- Streamlined cover over the joint between the two halves of a model aeroplane's V-tail; it is seen from above.
- It carries no load but air and handling.
- Seat: a flat-floored recess in the foam, 74 mm long and 19.5 mm wide at its widest, with rounded ends.
- Two 0.8 mm control rods start on the centre line 27 mm ahead of the recess, 15 mm above its floor. They spread to 23 mm each side at 87 mm further aft, and must never touch the cover.
- It sits about 154 mm behind the balance point, and the nearest place for ballast is 100 mm ahead of it.
- Outdoors, 0 to 40 °C.
- 50,000 a year.

Weight decides this one. Every gram here calls for 154 / 100 = 1.5 g in the nose. The cover has roughly 3,000 mm² of skin: at 1 mm it would weigh about 3 g, at 0.4 mm about 1.25 g.

A 0.4 mm wall over 73 mm is hard to fill by injection, but it is ordinary work for vacuum forming. So I form it from ABS sheet over a raised tool and trim it at the flat rim, which disappears into the recess.

The shape suits that process: one open shell, rounded at both ends, with sides that lean in and no undercut. It is 19.2 mm wide and 15 mm high at its fullest, and lower toward both ends. The front is held down to 11.5 mm because the rods are still close to the centre there; they cross above its shoulders and then run aft outside its flanks.

The part in FreeCAD (millimetres):

```python
"""Tail fairing.

x points to the nose and z up. The recess's floor lies at z = 78, and the cover runs from x = -126 to x = -52.5.
"""

import math
import FreeCAD as App
import Part
from FreeCAD import Vector

DRAFT = 1.0  # degrees; the cover's sides lean in by one and a half times this
FAIRING = [(-126, 4, 84), (-115, 7, 88.5), (-102, 8.8, 91.5), (-85, 9.6, 93), (-68, 9.6, 92), (-52.5, 9, 89.5)]  # x, half width, top
FAIRING_Z, FAIRING_WALL = 78, 0.4  # a thin shell keeps the tail light
SLOPE = math.tan(math.radians(DRAFT))


def spline(points, start, end):
    """A smooth cubic through the points at the parameters 0, 1, 2 and so on, with the given end derivatives."""
    n = len(points) - 1
    second, beforelast = points[0] + start * (1 / 3), points[-1] - end * (1 / 3)
    diagonal = [7.0] + [8.0] * (n - 3) + [7.0]
    right = [p * 12 for p in points[1:-1]]
    right[0] = right[0] - second * 3
    right[-1] = right[-1] - beforelast * 3
    for i in range(1, n - 1):
        f = 2 / diagonal[i - 1]
        diagonal[i] -= 2 * f
        right[i] = right[i] - right[i - 1] * f
    inner = [right[-1] * (1 / diagonal[-1])]
    for i in range(n - 3, -1, -1):
        inner.append((right[i] - inner[-1] * 2) * (1 / diagonal[i]))
    poles = [points[0], second] + inner[::-1] + [beforelast, points[-1]]
    curve = Part.BSplineCurve()
    curve.buildFromPolesMultsKnots(poles, [4] + [1] * (n - 1) + [4], [float(k) for k in range(n + 1)], False, 3)
    return curve.toShape()


def section(x, half, z0, z1, mid, above, below, slope):
    """A rounded outline across x, widest at the height mid; both halves lean in from there by slope."""
    edges = []
    for high, power in ((z1 - mid, above), (z0 - mid, below)):
        lean = min(slope * abs(high), 0.6 * half)
        turns = [k * math.pi / 400 for k in range(401)]
        rise = [abs(math.sin(t)) ** (2 / power) if 0 < k < 400 else 0 for k, t in enumerate(turns)]
        fine = [Vector(x, (half - lean * r) * math.copysign(abs(math.cos(t)) ** (2 / power), math.cos(t)), mid + high * r) for t, r in zip(turns, rise)]
        run = [0.0]
        for a, b in zip(fine, fine[1:]):
            run.append(run[-1] + (b - a).Length)
        points = [fine[0]]
        for k in range(1, 12):
            s = run[-1] * k / 12
            i = max(j for j, r in enumerate(run) if r <= s)
            points.append(fine[i] + (fine[i + 1] - fine[i]) * ((s - run[i]) / (run[i + 1] - run[i])))
        points.append(fine[-1])
        ways = [Vector(0, -lean, way * high).normalize() * (run[-1] / 12) for way in (1, -1)]
        edges.append(spline(points, *ways))
    return Part.Wire(edges)


def domed(row, depth):
    """Rows that close an end over depth, from its tip inward."""
    x, half, z0, z1, mid, *full = row
    return [(x + depth * (1 - math.sqrt(1 - f * f)), half * f, mid + (z0 - mid) * f, mid + (z1 - mid) * f, mid, *full)
            for f in (0.12, 0.3, 0.5, 0.7, 0.87, 0.97, 1)]


def even(rows, count):
    """Rows at even steps, on curves that pass through the given ones without overshoot."""
    steps = [math.hypot(b[0] - a[0], max(abs(v - u) for u, v in zip(a[1:4], b[1:4]))) for a, b in zip(rows, rows[1:])]
    rates = [[(v - u) / h for u, v in zip(a, b)] for a, b, h in zip(rows, rows[1:], steps)]
    slopes = [rates[0], *([2 * p * q / (p + q) if p * q > 0 else 0 for p, q in zip(a, b)] for a, b in zip(rates, rates[1:])), rates[-1]]
    out = []
    for i in range(count):
        s, k = i * sum(steps) / (count - 1), 0
        while k < len(steps) - 1 and s > steps[k]:
            s, k = s - steps[k], k + 1
        t, h = s / steps[k], steps[k]
        out.append(tuple((1 + 2 * t) * (1 - t) ** 2 * a + t * (1 - t) ** 2 * h * p + t * t * (3 - 2 * t) * b + t * t * (t - 1) * h * q
                         for a, b, p, q in zip(rows[k], rows[k + 1], slopes[k], slopes[k + 1])))
    return out


def inset(rows, wall):
    return [(x, half - wall, z0 + wall, z1 - wall, *rest) for x, half, z0, z1, *rest in rows]


def lofted(rows):
    return Part.makeLoft([section(*row, 1.5 * SLOPE) for row in rows], True, False, False, 8)


def fairing_body(wall=0):
    rows = inset([(x, half, 2 * FAIRING_Z - 4 - top, top, FAIRING_Z - 2, 3.2, 3.2) for x, half, top in FAIRING], wall)
    first, last = (rows[0][0] + wall, *rows[0][1:]), (rows[-1][0] - wall, *rows[-1][1:])
    return lofted(even(domed(first, 4 - wall) + rows[1:-1] + domed(last, wall - 5)[::-1], 40))


def make_tail_fairing():
    above = Part.makeBox(90, 40, 30, Vector(-135, -20, FAIRING_Z))
    return fairing_body().common(above).cut(fairing_body(FAIRING_WALL))


result = make_tail_fairing()
Part.show(result)
```
